The door of our vacuum oven is a thin steel pan with a sprung glass pane inside. This part sits inside its left edge and leads spring force and door weight into two hinge links.

Measure a inward from the inner face of the pan's left side, b back from the inside of its front, and z from mid-height. The side is 18.8 mm deep.

- Two spring posts, 7.1 mm in diameter, stand at a 17.8, z ±150. Each spring pushes forward with 33 N, or 42 N with the pane fully out.
- The links are 3 mm thick and 14 mm wide, and lie against the pan's top and bottom. Their inner faces are at z ±164.8. M4 screws come through pan and link at a 7.3 and 64.3, b 10.3.
- One M4 screw comes through the side at b 8.8, z 0.

The pane's clips start at b 3.3 and must be stopped after moving 1.3 mm forward. They occupy a above 10.3, within z ±157.5. The door weighs about 4.5 kg. We build 800 a year.

Two springs push forward with up to 2 × 42 = 84 N, and the thin pan shouldn't have to carry that to the hinge alone. I use an angle of 2 mm mild steel along the left edge, with its upright leg extended and folded into an arm at each end.

The arms stand 329.6 mm apart over their outer faces, exactly between the links. The screws therefore clamp each link between arm and pan, so that it can't tilt. Each arm is 71.3 mm long and backs both screws of its link.

The leg on the pan's front is 30 mm wide and carries both posts. Its rear face lies at b 2, where it stops the pane's clips after 1.3 mm.

Two millimetres are too thin for a good M4 thread, so five weld nuts sit behind the screw holes. They stay clear of the clips.

The blank is laser cut and bent, arms first, and zinc plated with its nuts on. Three nut holes lie too near a bend to stay round: the two at a 7.3 start 0.8 mm from it and the one in the upright leg 2.3 mm, where 2 mm sheet wants about 4 mm. They are cut as 3 mm pilots and drilled to 5 mm after bending, before the nuts are welded on.

The model, in OpenSCAD:

```openscad
// Hinge rail. Each link is clamped between an arm and the door pan, so the left springs' force and the door's weight go into the links.
// The brief's a is -x here, and its b is y; z = 0 is mid-height.

$fn = 96;
eps = 0.01;

SIDES = [-1, 1];
SHEET = 1.2;
WELD_NUT_HOLE = 5;
DOOR = 338;
DOOR_DEPTH = 20;
DOOR_Y = -16;
DOOR_INSIDE = DOOR / 2 - SHEET;
EDGE_SCREW_Y = -6;
EDGE_SCREWS = [0];  // one on the left edge
POST_AT = 150;
POST_D = 7.1;
RAIL_T = 2;
RAIL_W = 30;
RAIL_H = DOOR_DEPTH - SHEET;
RAIL_L = 318;
RAIL_Y = DOOR_Y + SHEET;
PIVOT_Y = -4.5;
LINK_T = 3;
LINK_W = 14;
LINK_SCREWS_X = [-160.5, -103.5];
ARM_AT = DOOR_INSIDE - LINK_T;  // the hinge rail's arms lie against the links
ARM_SCREWS = [for (x = LINK_SCREWS_X) [-DOOR_INSIDE - x, PIVOT_Y - RAIL_Y]];

BEND_IN = RAIL_T;
BEND_OUT = BEND_IN + RAIL_T;

reach = ARM_SCREWS[1][0] - LINK_W / 2;

function arc(centre, r, from, to, steps = 24) =
    [for (i = [0:steps])
        let (a = from + (to - from) * i / steps)
        centre + r * [cos(a), sin(a)]];

module angle_section() {
    bend = [-BEND_OUT, BEND_OUT];
    polygon(concat(
        [[-RAIL_W, 0]],
        arc(bend, BEND_OUT, -90, 0),
        [[0, RAIL_H], [-RAIL_T, RAIL_H]],
        arc(bend, BEND_IN, 0, -90),
        [[-RAIL_W, RAIL_T]]
    ));
}

module arms_section() {
    low = [-BEND_OUT, BEND_OUT - ARM_AT];
    high = [-BEND_OUT, ARM_AT - BEND_OUT];
    polygon(concat(
        [[reach, -ARM_AT]],
        arc(low, BEND_OUT, -90, 0),
        arc(high, BEND_OUT, 0, 90),
        [[reach, ARM_AT], [reach, ARM_AT - RAIL_T]],
        arc(high, BEND_IN, 90, 0),
        arc(low, BEND_IN, 0, -90),
        [[reach, RAIL_T - ARM_AT]]
    ));
}

// The angle along the door's edge, with the holes for the two spring posts. The holes at the weld nuts are cut further down.
module rail_angle() {
    difference() {
        linear_extrude(RAIL_L, center = true)
            angle_section();
        for (s = SIDES)
            translate([POST_AT - DOOR_INSIDE, -eps, s * POST_AT])
                rotate([-90, 0, 0])
                    cylinder(d = POST_D, h = RAIL_T + 2 * eps);
    }
}

difference() {
    union() {
        translate([0, RAIL_H, 0])
            rotate([90, 0, 0])
                linear_extrude(RAIL_H - 2 * RAIL_T)
                    arms_section();
        rail_angle();
    }
    for (v = EDGE_SCREWS)
        translate([-RAIL_T - eps, EDGE_SCREW_Y - RAIL_Y, v])
            rotate([0, 90, 0])
                cylinder(d = WELD_NUT_HOLE, h = RAIL_T + 2 * eps);
    for (p = ARM_SCREWS)
        translate(p)
            cylinder(d = WELD_NUT_HOLE, h = 2 * (ARM_AT + eps), center = true);
}
```
